- One of four legs between the hull and the skids of a seeding drone that weighs 67 kg full.
- All distances run up the leg from the skid's axis. The leg leans 20° from the vertical.
- The skid is a 25 mm tube. A tee with a 22.25 mm bore holds the leg up to 52 mm, with an M4 bolt at 34 mm in the plane of the lean.
- A cross brace is clamped on at 193.7 mm, with an M4 bolt square to that plane. The clamp's bore is 22 mm.
- The hull's socket, also 22 mm, grips from 543 mm to a stop at 611 mm.
- Landing: 493 N upward at the skid with four legs down, 986 N when only the two that share a brace are down.
- Low mass matters. Wet fields and fertiliser.
- 4,000 a year.

All three fittings take a round 22 mm leg, so plain drawn tube does the job: sawn to 598 mm, cross-drilled in a jig and anodised against fertiliser. It starts at 13 mm, just clear of the skid, and ends at the socket's stop.

Bending is greatest at the brace. The skid is (193.7 − 0) × sin 20° = 66 mm further out, so 493 N gives 33 N m. With a 1 mm wall the section has 331 mm³, and the stress is 99 MPa. When one braced pair takes it all, it is 197 MPa, or some 211 with the compression along the leg, still under the roughly 240 MPa yield of 6061-T6. A 1.5 mm wall would add about 50 g to each leg.

The brace's bolt hole runs square to the plane of bending. It lies at the middle of the section, where bending hardly stresses the tube.

The model, in CadQuery:

```python
"""Leg."""

import math
import cadquery as cq

SKID_Z = 24
SPLAY = 20
LEG_D = 22
LEG_WALL = 1
LEG_SPAN = (13, 611)
BRACE_Z = 206
TUBE_HOLE_D = 4.1
TEE_BOLT_UP = 34

BRACE_UP = (BRACE_Z - SKID_Z) / math.cos(math.radians(SPLAY))

leg = (
    cq.Workplane("XY")
    .workplane(offset=LEG_SPAN[0])
    .circle(LEG_D / 2)
    .circle(LEG_D / 2 - LEG_WALL)
    .extrude(LEG_SPAN[1] - LEG_SPAN[0])
)

tee_hole = (
    cq.Workplane("YZ")
    .center(0, TEE_BOLT_UP)
    .circle(TUBE_HOLE_D / 2)
    .extrude(LEG_D, both=True)
)
brace_hole = (
    cq.Workplane("XZ")
    .center(0, BRACE_UP)
    .circle(TUBE_HOLE_D / 2)
    .extrude(LEG_D, both=True)
)

result = leg.cut(tee_hole).cut(brace_hole)
```
